Six of these, 3,000,000 a year, sit round the rectangular mouth of a module cage and connect it electrically to the front panel outside and to the module inside. Each sits on the rim of a wall 0.25 mm thick, which has a hole 1.05 wide and 0.6 long whose front edge is 0.4 behind the rim; outside the wall the panel leaves a gap of 0.3 to 0.45, and inside it the module leaves about 0.2. The shortest wall is 8.9 mm long, other parts begin 7.2 behind the rim on the outside, the next port allows 0.87 of free height there, and the contact must survive 100 module insertions at −55 to 105 °C.

Contact on both faces of one wall suggests a U over the rim, with bowed fingers on each leg. Phosphor bronze foil of 0.05 mm, extra-spring temper, lets the inner bow bear being pressed flat: with a radius of 5.5 mm, it sees 110,000·0.05/(2·5.525) = 500 MPa against a yield of 700. It is stamped in a progressive die, stress relieved and tin plated.

The clip is 7.7 mm wide, so it fits the shortest wall, and one shape serves all six places. Slits of 0.3 mm make three fingers a leg, each free to follow its own spot. The outer bow stands 0.86 mm off the wall, just inside the room beside the next port, and the inner one 0.68 mm. The inner leg is 0.5 mm longer, so it lands on the wall first and leads the rim in.

A barb from each leg enters the wall's hole by 0.12 mm and bears on its front edge, so the clip cannot slide off.

The part in CadQuery (millimetres):

```python
"""EMI spring. The spring as fitted, with a barb staked in from each leg."""

from math import cos, radians, sin
import cadquery as cq

T = 0.25
BAY_H = 8.9
FIRST_EAR_Y = 8.9
EAR_W = 3.4
FIRST_EAR = FIRST_EAR_Y - EAR_W / 2
FOIL = 0.05
SPRING_W = 7.7
FINGERS = 3
SLIT = 0.3
SLITS = [(i - FINGERS / 2) * (SPRING_W + SLIT) / FINGERS for i in range(1, FINGERS)]
FOLD_R, BAND, SLIT_Y = 2 * FOIL, 1, 0.9
OUTER, INNER = 1, -1  # the two legs, in z
BOW_FLAT = 0.1  # a finger leaves its band in an arc, not a crease; the inner ones, with their wider arcs, bear being pressed flat
BOWS = {OUTER: (2.7, 27, 4.3, 33),
        INNER: (5.5, 19, 5.5, 26.7)}  # 0.68 high; this leg is longer: it is laid on the wall first and leads the rim in
BARB_Y, BARB = 0.65, (0.9, 0.5, 14)  # lanced in both legs, and staked into the wall once the spring is on


def tab(w, l, rise, t=T):
    """A lanced tab that points to +y, on a sheet that lies on z = 0."""
    c, s = cos(radians(rise)), sin(radians(rise))
    y, z = l * c - l / 2, l * s + t / 2
    return (
        cq.Workplane("YZ")
        .polyline([(-l / 2, 0), (y + s * t / 2, z - c * t / 2), (y - s * t / 2, z + c * t / 2), (-l / 2, t)])
        .close()
        .extrude(w / 2, both=True)
    )


def leg_sides(leg, knee_r, up, crown_r, down):
    """The two sides of a leg's foil in (y, z): each a line, then an arc's middle and end, and so on to a last line."""
    y, z, heading = -FOLD_R - FOIL / 2, 0, 90
    stations = [(y, z, heading)]
    for flat, bend_r, turn in [(T / 2 - FOLD_R, FOLD_R, -90), (BAND, knee_r, up), (BOW_FLAT, crown_r, -up - down)]:
        y += flat * cos(radians(heading))
        z += flat * sin(radians(heading))
        stations.append((y, z, heading))
        for _ in range(2):  # half of the bend at a time
            chord = 2 * (bend_r + FOIL / 2) * sin(radians(abs(turn) / 4))
            y += chord * cos(radians(heading + turn / 4))
            z += chord * sin(radians(heading + turn / 4))
            heading += turn / 2
            stations.append((y, z, heading))
    stations.append((y + BOW_FLAT * cos(radians(heading)), z + BOW_FLAT * sin(radians(heading)), heading))
    return [
        [(y - d * sin(radians(a)), leg * (z + d * cos(radians(a)))) for y, z, a in stations]
        for d in (FOIL / 2, -FOIL / 2)
    ]


def spring_blank():
    """A U that straddles a wall's rim at y = 0, with bowed fingers on both legs."""
    blank = cq.Workplane("XY")
    for leg, bow in BOWS.items():
        there, back = leg_sides(leg, *bow)
        back.reverse()
        profile = cq.Workplane("YZ").moveTo(*there[0])
        for side in (there, back):
            if side is back:
                profile = profile.lineTo(*side[0])
            for i in (1, 4, 7):
                profile = profile.lineTo(*side[i]).threePointArc(side[i + 1], side[i + 2])
            profile = profile.lineTo(*side[10])
        blank = blank.union(profile.close().extrude(SPRING_W / 2, both=True))
    slits = (
        cq.Workplane("XY")
        .pushPoints([(x, SLIT_Y + FIRST_EAR / 2) for x in SLITS])
        .slot2D(FIRST_EAR, SLIT, 90)
        .extrude(BAY_H, both=True)
    )
    return blank.cut(slits)


window = cq.Workplane("XY").box(*BARB[:2], 2 * FOIL).translate((0, BARB_Y, T / 2 + FOIL))
barb = tab(*BARB, FOIL).rotate((0, 0, 0), (1, 0, 0), 180).translate((0, BARB_Y, T / 2 + FOIL))

result = spring_blank()
for turn in (0, 180):
    result = result.cut(window.rotate((0, 0, 0), (0, 1, 0), turn))
    result = result.union(barb.rotate((0, 0, 0), (0, 1, 0), turn))
```
